- Lid over the motor bay of a camera lift, which also has to house the lift's circuit board.
- Datums: the flat joint face on top of the housing, and the bay's centre.
- The bay's opening is 26 x 100 mm with 9 mm corners. The housing is 40 wide and ends 62 ahead of the centre.
- Behind stands a gearbox: its wall is 58 behind the centre, and its two cheeks reach forward with 45 mm between them. They meet the wall in 6.5 mm inner corners.
- Lift arms swing past on both sides, 60 mm apart.
- Board: 22 x 66 x 1.6 mm, two M3 holes 56 apart, its middle 9 ahead of the centre. Its plugs face down; the motor's top is 25.5 mm below the joint.
- Must be watertight at 10 m, and come off for service.
- Yearly need: 50.

The board can't lie in the bay above the motor without blocking access to it, so I hang it in the lid, where it comes away with four screws. At 50 a year the hood is milled from solid 6061 aluminium and black anodised.

It is 40 mm wide, as the housing, and 118 long, which leaves 2 mm to the gearbox's wall and 2.5 to each cheek. The tightest place is where its square rear corners stand in the gearbox's rounded ones, with 0.5 mm left. The hollow repeats the bay's outline and is 14 mm deep. The roof above is another 14 mm thick, so the two M3 threads for the board end blind and need no seal. Only at the hollow's front edge does the sloping front thin the wall, to 3.3 mm.

A groove for a 1.5 mm cord runs round the hollow, with its middle 2.5 mm from the edge. The four M3 screws stand outside it, near the corners, so water that creeps along a screw stays outside. Counterbores bring their heads down to 7 mm above the joint, so short screws do.

The front slopes and is rounded. That profile is milled from the side, then the hollow and groove from below.

CAD program (build123d, mm):

```python
"""Lift hood. Lid of the motor bay, with the lift's board in it. The joint lies on z = 76, the bay's centre at x = 0, y = 22; the front is toward -y."""

import math
from build123d import *

PITCH = {2: 0.4, 2.5: 0.45, 3: 0.5, 4: 0.7, 5: 0.8, 6: 1, 8: 1.25, 10: 1.5}  # ISO coarse threads
CLEAR = {2: 2.4, 2.5: 2.9, 3: 3.4, 4: 4.5, 5: 5.5, 6: 6.6, 8: 9, 10: 11}
COUNTERBORE = {2: 4.3, 3: 6, 4: 7.6, 5: 9.2, 6: 10.6}
GROOVE = {1: (1.4, 0.75), 1.5: (2, 1.15), 2: (2.7, 1.55)}  # O-ring cord: width and depth of its groove
HOUSING_X = 20
HOUSING_FROM = -40
HOUSING_SPLIT = 76
HOOD_TOP = 104
HOOD_TO = 78
HOOD_SCREWS = [(x, y) for x in (-15.5, 15.5) for y in (-33, 73)]
LIFT_BAY = (26, 100, 9)
LIFT_BAY_Y = 22
HOOD_ROOF = 90
HOOD_SEAT = 83
LIFT_BOARD_Y = 13
LIFT_BOARD_HOLES = [(0, -28), (0, 28)]
X = Vector(1, 0, 0)
Z = Vector(0, 0, 1)


def section(*points):
    """Half section of a round piece through (r, z) points, to revolve about z."""
    return Face(Wire.make_polygon([(r, 0, z) for r, z in points]))


def facing(normal, points):
    """Places on a face that looks along normal."""
    return Locations(*[Location(Plane(p, z_dir=normal)) for p in points])


def at_height(z, points):
    return [(x, y, z) for x, y in points]


def cut_round(*points):
    """Cuts the round hollow with this (r, depth) wall at each place."""
    add(Solid.revolve(section((0, -points[0][1]), *[(r, -d) for r, d in points], *([(0, -points[-1][1])] if points[-1][0] else [])), 360, Axis.Z), mode=Mode.SUBTRACT)


def tapped(m, depth, pitch=None):
    """Blind thread, with the tap drill's run-out and point."""
    pitch = pitch or PITCH[m]
    core, deep = (m - pitch) / 2, depth + 1.5 * pitch + 0.2
    cut_round((m / 2, 0), (m / 2, depth), (core, depth), (core, deep), (0, deep + core * math.tan(math.radians(20))))


def counterbored(m, seat, depth):
    cut_round((COUNTERBORE[m] / 2, 0), (COUNTERBORE[m] / 2, seat), (CLEAR[m] / 2, seat), (CLEAR[m] / 2, depth))


def oblong(w, h, r):
    face = Face(Wire.make_rect(w, h))
    return face.fillet_2d(r, face.vertices())


def cord_groove(shape, cord, plane):
    """Cuts a sealing cord's groove below plane; shape(grow) gives the cord's line."""
    wide, deep = GROOVE[cord]
    extrude(plane * Face(shape(wide / 2).outer_wire(), [shape(-wide / 2).outer_wire()]), deep, dir=-plane.z_dir, mode=Mode.SUBTRACT)


def lift_bay(grow=0):
    wide, long, r = LIFT_BAY
    return Pos(0, LIFT_BAY_Y) * oblong(wide + 2 * grow, long + 2 * grow, r + grow)


def hood_cord(grow=0):
    return lift_bay(2.5 + grow)


with BuildPart() as hood:
    with BuildSketch(Plane.YZ) as side:
        Polygon((HOUSING_FROM, HOUSING_SPLIT), (HOOD_TO, HOUSING_SPLIT), (HOOD_TO, HOOD_TOP), (HOUSING_FROM + 18, HOOD_TOP), (HOUSING_FROM, HOUSING_SPLIT + 3), align=None)
        fillet(side.vertices().group_by(Axis.Y)[-1].sort_by(Axis.X)[0], 20)
    extrude(amount=HOUSING_X, both=True)
    extrude(Pos(0, 0, HOUSING_SPLIT) * lift_bay(), HOOD_ROOF - HOUSING_SPLIT, dir=Z, mode=Mode.SUBTRACT)
    cord_groove(hood_cord, 1.5, Plane((0, 0, HOUSING_SPLIT), x_dir=-X, z_dir=-Z))
    with Locations(*at_height(HOOD_TOP, HOOD_SCREWS)):
        counterbored(3, HOOD_TOP - HOOD_SEAT, HOOD_TOP - HOUSING_SPLIT)
    with facing(-Z, [(x, LIFT_BOARD_Y + y, HOOD_ROOF) for x, y in LIFT_BOARD_HOLES]):
        tapped(3, 6.5)

result = hood.part
```
